- Squeezes a slit steel sleeve onto a servo's plain 14 mm shaft, so that the two turn as one.
- Datum: the collar's lower face, on a step of the sleeve.
- Sleeve: 18 mm outside, 2 mm wall, 12 long, with a 2.9 mm hole through its wall at 4.
- Torque: 6 N m in a knock. It turns at motor speed.
- Room: a 47 mm bore round it. A 38 mm opening must pass over it at assembly.
- Tool access: one 8 mm hole in that wall, square to the axis, 12.5 to one side of it and 6 above the datum.
- Slackened, it must neither slide off nor turn away on the sleeve.
- 400 a year.

The access hole fixes the clamp screw: an M4, 12.5 mm off the axis at mid-height. At 4.5 N m it pulls about 5.6 kN, which takes a class 12.9 screw: an 8.8 would yield. A 4 mm relief hole opposite the 1 mm slit leaves a thin hinge about 14 mm from the axis, and that lever makes 10.6 kN at the shaft. With friction of 0.12 the grip is about 18 N m, before the sleeve takes its share, against 6 needed.

The hinge bends each time a motor is changed, so the collar is 42CrMo4. It is turned from bar to 34 mm, drilled and tapped, slit last and blackened.

The screw is free in one jaw and threaded in the other, with its head in a pocket. A flat near the hinge offsets the metal lost at slit and pocket.

An M2.5 thread at 4 mm height takes a keeper, whose tip sits in the sleeve's hole and holds a slack collar in place.

CAD program (CadQuery, mm):

```python
"""Clamp collar."""

import cadquery as cq

BREAK = 0.3  # broken edge
LEAD = 0.5  # lead-in chamfer
CLEAR = {2.5: 2.9, 3: 3.4, 4: 4.5, 5: 5.5}  # ISO 273 medium
COLLAR_D = 34
COLLAR_W = 12
COLLAR_SLIT = 1
HINGE_HOLE_D, HINGE_HOLE_R = 4, 10.5
BALANCE_FLAT, BALANCE_ANGLE = 15, 197
CLAMP_SCREW = 4
CLAMP_X = 12.5
CLAMP_SEAT = 3.5
CLAMP_POCKET_W = 7.5
KEEPER = 2.5
KEEPER_Z = 4
KEEPER_SEAT = 13.5
KEEPER_CBORE_D = 5
SLEEVE_D = 18


balance = (
    cq.Workplane()
    .box(COLLAR_D, COLLAR_D, COLLAR_W, centered=(False, True, False))
    .translate((BALANCE_FLAT, 0, 0))
    .rotate((0, 0, 0), (0, 0, 1), BALANCE_ANGLE)
)
collar = (
    cq.Workplane()
    .circle(COLLAR_D / 2)
    .extrude(COLLAR_W)
    .cut(balance)
    .faces("|Z")
    .edges()
    .chamfer(BREAK)
)

# Bore
collar = collar.faces(">Z").workplane().hole(SLEEVE_D)
collar = collar.faces("<Z").edges(cq.selectors.RadiusNthSelector(0)).chamfer(BREAK / 2)
collar = collar.faces(">Z").edges(cq.selectors.RadiusNthSelector(0)).chamfer(LEAD)

# Slit and hinge hole
collar = (
    collar.copyWorkplane(cq.Workplane())
    .moveTo(COLLAR_D / 2, 0)
    .rect(COLLAR_D, COLLAR_SLIT)
    .moveTo(-HINGE_HOLE_R, 0)
    .circle(HINGE_HOLE_D / 2)
    .cutThruAll()
)

# The screw is free in one jaw and threaded in the other
seat = cq.Plane(origin=(CLAMP_X, CLAMP_SEAT, COLLAR_W / 2), xDir=(1, 0, 0), normal=(0, 1, 0))
pocket = (
    cq.Workplane(seat)
    .moveTo(COLLAR_D / 2, 0)
    .slot2D(COLLAR_D + CLAMP_POCKET_W, CLAMP_POCKET_W)
    .extrude(COLLAR_D / 2)
)
collar = (
    collar.cut(pocket)
    .copyWorkplane(cq.Workplane(seat))
    .hole(CLEAR[CLAMP_SCREW], CLAMP_SEAT)
    .copyWorkplane(cq.Workplane(seat))
    .hole(CLAMP_SCREW, COLLAR_D)
)

collar = collar.copyWorkplane(
    cq.Workplane("XZ", origin=(0, -COLLAR_D / 2, KEEPER_Z))
).cboreHole(KEEPER, KEEPER_CBORE_D, COLLAR_D / 2 - KEEPER_SEAT, COLLAR_D / 2)

result = collar
```
